- One of four long screws that clamp a motor's rear casting, housing and front flange together.
- Datum: the seat under the head, on an ear of die-cast A380 that yields at about 160 MPa.
- The way is 4.5 mm wide. An M4 thread in a steel bush begins 150 mm below the seat and ends at 156 mm.
- Beside the head, the casting's wall is 3.9 mm from the screw's axis, and the ear's flat ends 3.8 mm from it.
- Clamp force: at least 2 kN each when cold. Housing and screw can become 80 K warmer than at assembly; the aluminium then grows more than the steel, which raises the force to about 4.3 kN.
- Tightened from behind with a hexagon key.
- The head sees coolant spray.
- 20,000 a year.

The hot case decides the head. A plain M4 socket head, 7 mm across over a 4.5 mm hole, would press on the ear with 4,300 / 22.6 = 190 MPa, and the casting would yield. I add a collar 7.6 mm across and 1 mm thick, which fills the flat that the ear offers. The pressure falls to 4,300 / 29.5 = 146 MPa, which is still a thin margin.

The screw is 156 mm long under the head, so it uses nearly all 6 mm of the bush. The last 14 mm are threaded.

It is cold headed from 23MnB4, which forms head and collar without waste, then thread-rolled, hardened to class 10.9 and blackened. Hot, the thread carries 4,300 / 8.78 = 490 MPa. Tightening to 1.8 Nm gives about 2.2 kN cold.

CAD program (OpenSCAD, mm):

```openscad
// Tie screw. Class 10.9, with the head of ISO 4762 on a collar. Tightened to 1.8 Nm: 2.2 kN cold, 4.3 kN and 145 MPa on the ear when the housing is 80 K warmer.

$fn = 96;

// ISO 4762, M4
d = 4;
across = 7;
high = 4;
drive = 3;

TIE_L = 156;
TIE_COLLAR = 7.6;
TIE_COLLAR_T = 1;

r = across / 2;
tip = 0.12 * d;
eps = 0.01;

// A half section (radius, z) to revolve about z.
module profile() {
    polygon([
        [0, -TIE_L],
        [d / 2 - tip, -TIE_L],
        [d / 2, tip - TIE_L],
        [d / 2, 0],
        [TIE_COLLAR / 2, 0],
        [TIE_COLLAR / 2, TIE_COLLAR_T],
        [r, TIE_COLLAR_T],
        [r, 0.9 * high],
        [r - 0.1 * high, high],
        [0, high]
    ]);
}

module hex_socket(across_flats, depth) {
    translate([0, 0, -depth])
        cylinder(r = across_flats / 2 / cos(30), h = depth + eps, $fn = 6);
}

difference() {
    rotate_extrude() profile();
    translate([0, 0, high]) hex_socket(drive, 0.55 * high);
}
```
